Rear wall of a driverless truck's control box. It carries the electronics and must get rid of their heat, about 70 W, in halls of up to 40 °C, without a fan.

The box is 740 wide and 375 high. Datum: its middle and its underside, seen from the front. The wall closes a frame from behind, with M5 nuts at x 0 and ±330, heights 12 and 363. The opening inside the frame is 684 x 327.

It carries:
- a computer on M4 screws, 216 x 90 apart, centred at (-190, 270)
- a module rail on two M4 screws 280 apart, centred at (165, 280)
- a circuit board on four pressed standoffs with 4.2 mm shanks, 120 x 70 apart, centred at (-150, 80)
- an M32 cable gland at (-25, 295)

About 4 kg in all, on a moving truck. 200 a year.

The wall is the heat sink, so I choose aluminium 5052 and let it cover the whole back: 736 x 369 mm. If it shed all 70 W alone from its outer face, at about 9 W/m²K, it would run some 29 K above the hall. The rest of the box helps, but this is an estimate to be measured.

At 5 mm it spreads the computer's heat sideways and gives the M4 screws seven turns of thread. Computer and rail then screw straight onto it, with good contact and no nuts outside.

Everything is mounted and wired on the bench, and the loaded plate goes on from behind with six screws. Their holes are 5.5 mm.

It is laser-cut, drilled and tapped. The edges are broken, because they stay exposed at the back of the box, and it is powder-coated.

The model, in FreeCAD:

```python
"""Box back. Carries the electronics and leads off their heat.

Drawn flat, as seen from the front: x runs from the box's middle, y is the height above the floor, and z runs forward from the outer face.
The box's underside, the brief's datum, lies at y = 1265.
"""

import FreeCAD as App
import Part
from FreeCAD import Vector

BOX_HALF = 370
BOX_Z = (1265, 1640)
BACK_T = 5
BACK_SCREWS = [(x, z) for x in (-330, 0, 330) for z in (1277, 1628)]
COMPUTER, DIN_RAIL, DIN_L, BOARD = (-190, 1535), (165, 1545), 300, (-150, 1345)
BOARD_HOLES = (120, 70)
BACK_DUCT, BACK_GLAND = (-25, 1560), 32  # for the four cables to the mast
CLEAR = {3: 3.4, 4: 4.5, 5: 5.5, 6: 6.6, 8: 9, 10: 11, 12: 13.5, 16: 17.5}
SIDES = (-1, 1)


def corners_of(size, about=(0, 0)):
    return [(about[0] + s * size[0] / 2, about[1] + t * size[1] / 2) for s in SIDES for t in SIDES]


def holes(d, reach, points):
    return [Part.makeCylinder(d / 2, reach[1] - reach[0], Vector(u, v, reach[0])) for u, v in points]


def shifted(points, by):
    return [(u + by[0], v + by[1]) for u, v in points]


COMPUTER_HOLES = corners_of((216, 90))
DIN_HOLES = [(s * (DIN_L / 2 - 10), 0) for s in SIDES]

back = Part.makeBox(2 * (BOX_HALF - 2), BOX_Z[1] - BOX_Z[0] - 6, BACK_T, Vector(2 - BOX_HALF, BOX_Z[0] + 3, 0))
back = back.makeFillet(4, [e for e in back.Edges if e.BoundBox.ZLength > BACK_T / 2])
back = back.cut(Part.makeCompound(
    holes(CLEAR[5], (0, BACK_T), BACK_SCREWS)
    + holes(4, (0, BACK_T), [*shifted(COMPUTER_HOLES, COMPUTER), *shifted(DIN_HOLES, DIN_RAIL)])
    + holes(4.2, (0, BACK_T), corners_of(BOARD_HOLES, BOARD))
    + holes(BACK_GLAND + 0.3, (0, BACK_T), [BACK_DUCT])
))

result = back
Part.show(result)
```
